Two of these hold a lithium-ion cell, 18.6 mm in diameter and 41 g, across a small robot, and a pupil must be able to snap it out to the rear by hand, many times. Taking the cell's axis as datum, with x to the rear, the 1.6 mm chassis plate's top lies 16.5 mm below, and 2.2 × 6.5 mm tapping screws come up through it at x = -4 and +2 mm; a 12 mm motor lies parallel, its axis 16 mm ahead and 11.5 mm below, and a disc closes the space 13.5 mm above. The yearly need is 400, with no mould allowed.

At 400 a year without a mould, I print it in PETG. It lies on its side, so the arms bend along the layers and not across them.

The clip is a 2 mm wall around the cell, 8 mm wide and open to the rear. Each arm runs 20° past the cell's top or bottom, which narrows the mouth to 17.5 mm. The cell has to spread it by 1.1 mm. The foot stiffens the lower arm, so the upper one does the springing, at an estimated 0.5 % strain, still to be tested over many changes. That takes it as a curved beam of 10.3 mm mean radius, free for some 160° from the foot to the lip: 1.34 × 1.1 × 1 / (3.0 × 10.3²) = 0.005. Flared lips guide the cell in. The upper lip rises to about 12.8 mm while it opens, under the disc at 13.5 mm.

The 12 mm long foot has two 1.7 mm pilot holes, 5.6 mm deep. The screws reach 4.9 mm into them, so they don't bottom.

The part in FreeCAD (millimetres):

```python
"""Cell clip. The cell's axis is the y axis; the mouth opens toward +x, and the upper arm springs."""

import math
import FreeCAD as App
import Part
from FreeCAD import Vector


def polar(radius, degrees):
    return Vector(radius * math.cos(math.radians(degrees)), 0, radius * math.sin(math.radians(degrees)))


def row(count, pitch):
    return [(k - (count - 1) / 2) * pitch for k in range(count)]


def slab(edges):
    face = Part.Face(Part.Wire(edges))
    face.translate(Vector(0, -CLIP_W / 2, 0))
    return face.extrude(Vector(0, CLIP_W, 0))


WHEEL_D = 32
MOTOR_H = 10
CELL_D = 18.6
CELL_Z = 27.5
CLIP_W = 8
CLIP_WALL = 2
CLIP_WRAP = 20
CLIP_LIP = 2.5
CLIP_FOOT_X = -1
CLIP_FOOT_L = 12
CLIP_SCREW_SPAN = 6
CLIP_PILOT, CLIP_PILOT_DEEP = 1.7, 5.6
AXLE_Z = WHEEL_D / 2
CHASSIS_TOP = AXLE_Z - MOTOR_H / 2

inner, outer, foot = CELL_D / 2, CELL_D / 2 + CLIP_WALL, CHASSIS_TOP - CELL_Z
barb, back, flare = polar(inner, 90 - CLIP_WRAP), polar(outer, 90 - CLIP_WRAP), polar(CLIP_LIP, 25)

upper = [barb, barb + flare, back + flare, back]
lower = [Vector(p.x, 0, -p.z) for p in reversed(upper)]
arms = slab(
    [Part.Arc(lower[-1], Vector(-inner, 0, 0), barb).toShape()]
    + Part.makePolygon(upper).Edges
    + [Part.Arc(back, Vector(-outer, 0, 0), lower[0]).toShape()]
    + Part.makePolygon(lower).Edges
)
# the four edges across the lip ends
tips = [e for e in arms.Edges if abs(e.CenterOfMass.y) < 0.01 and e.CenterOfMass.x > back.x + 0.1]
arms = arms.makeFillet(CLIP_WALL / 4, tips)

left, right = (CLIP_FOOT_X + x for x in row(2, CLIP_FOOT_L))
base = slab(Part.makePolygon([
    Vector(left, 0, foot),
    Vector(right, 0, foot),
    Vector(right, 0, CLIP_WALL / 2 - outer),
    Vector(0, 0, -inner),
    Vector(left, 0, left),
    Vector(left, 0, foot),
]).Edges)
base = base.cut(Part.makeCylinder(inner + CLIP_WALL / 4, CLIP_W, Vector(0, -CLIP_W / 2, 0), Vector(0, 1, 0)))

clip = arms.fuse(base).removeSplitter()
for x in row(2, CLIP_SCREW_SPAN):
    clip = clip.cut(Part.makeCylinder(CLIP_PILOT / 2, CLIP_PILOT_DEEP, Vector(CLIP_FOOT_X + x, 0, foot)))

result = clip
Part.show(result)
```
